- Keeps spilt drinks out of a touch display that lies flush in the top of a robot.
- The display's body, 243 x 150 mm with 6 mm corners, comes up through an opening 0.5 mm larger all round. Liquid runs into that slit.
- Below the top cover the display has a flange, 255 x 162 mm with 12 mm corners.
- Between the flange and the cover's flat underside there are 2 mm, give or take the scatter of a large plastic moulding.
- Only two screws behind the display, and two pegs gripped by rubber grommets in front of it, hold the cover down, all far from the display, so the seal may not push hard.
- It is fitted before the cover, and must stay put while that goes on.
- 1,000 a year.

A soft seal that takes up uneven gaps is wanted, not a stiff one: closed-cell foam, 3 mm thick, squeezed to 2. Open cells would let a drink soak through. A third of squeeze leaves room for the cover's scatter both ways.

But as drawn it pushes too hard, and misses that need. The ring covers about 4,000 mm², and even a soft closed-cell grade pushes back with some 20 to 50 kPa at a third of squeeze: 80 to 200 N in all. That bows the thin cover up between its distant screws and pegs, and can work the pegs out of their grommets, so the seal loses its squeeze. The foam must become 2 mm thick, and be glued to the cover as well as to the flange. Then it seals without squeeze, and the thin cover, pressed down on it by hand, follows it. To open the top, the display's own screws are undone from below too, and cover and display lift off together; the display's leads need slack for that.

The shape is one closed ring, cut from sheet on a steel-rule die, so there is no joint at a corner to leak. Outside it matches the flange at 255 x 162 mm. Inside it measures 245 x 152, which keeps it 1 mm clear of the display's body and out of sight behind the slit. That makes the ring 5 mm wide all the way round, wider than it is thick, so it does not roll over when the cover comes down. It is glued to the flange first.

The part in build123d (millimetres):

```python
"""Display gasket."""

import math
from build123d import *

DISPLAY = (243, 150)
VIEWS = {"z": (Plane.XY, Vector(0, 0, 1)), "y": (Plane.XZ, Vector(0, 1, 0)), "x": (Plane.YZ, Vector(1, 0, 0))}


def outline(*corners):
    """A face through corners (u, v) or (u, v, radius)."""
    points, stops = [Vector(c[0], c[1]) for c in corners], []
    for k, (corner, p) in enumerate(zip(corners, points)):
        if len(corner) < 3 or not corner[2]:
            stops.append([p])
            continue
        a, b = (points[k - 1] - p).normalized(), (points[(k + 1) % len(points)] - p).normalized()
        half, r = math.acos(a.dot(b)) / 2, corner[2]
        stops.append([p + a * (r / math.tan(half)), p + (a + b).normalized() * (r / math.sin(half) - r), p + b * (r / math.tan(half))])
    edges = []
    for here, after in zip(stops, stops[1:] + stops[:1]):
        if len(here) == 3:
            edges.append(Edge.make_three_point_arc(*here))
        if (after[0] - here[-1]).length > 1e-6:
            edges.append(Edge.make_line(here[-1], after[0]))
    face = Face(Wire(edges))
    return face if face.normal_at().Z > 0 else -face


def rectangle(u0, u1, v0, v1, r=0, grow=0):
    r = max(r + grow, 0) if r else 0
    return outline((u0 - grow, v0 - grow, r), (u1 + grow, v0 - grow, r), (u1 + grow, v1 + grow, r), (u0 - grow, v1 + grow, r))


def centred(w, h, r=0, at=(0, 0), grow=0):
    return rectangle(at[0] - w / 2, at[0] + w / 2, at[1] - h / 2, at[1] + h / 2, r, grow)


def seen(face, level, along):
    """A sketch laid square to that axis: (x, y) along z, (x, z) along y, (y, z) along x."""
    plane, way = VIEWS[along]
    return Pos(way * level) * (plane * face)


def pad(sketch, start, end, along="z", mode=Mode.ADD):
    """Extrudes one face or several between two levels."""
    faces = sketch if isinstance(sketch, list) else sketch.faces()
    extrude([seen(face, start, along) for face in faces], end - start, dir=VIEWS[along][1], mode=mode)


with BuildPart() as gasket:  # squeezed from 3 to 2
    pad(centred(*DISPLAY, 6, grow=6) - centred(*DISPLAY, 6, grow=1), 0, 3)

result = gasket.part
```
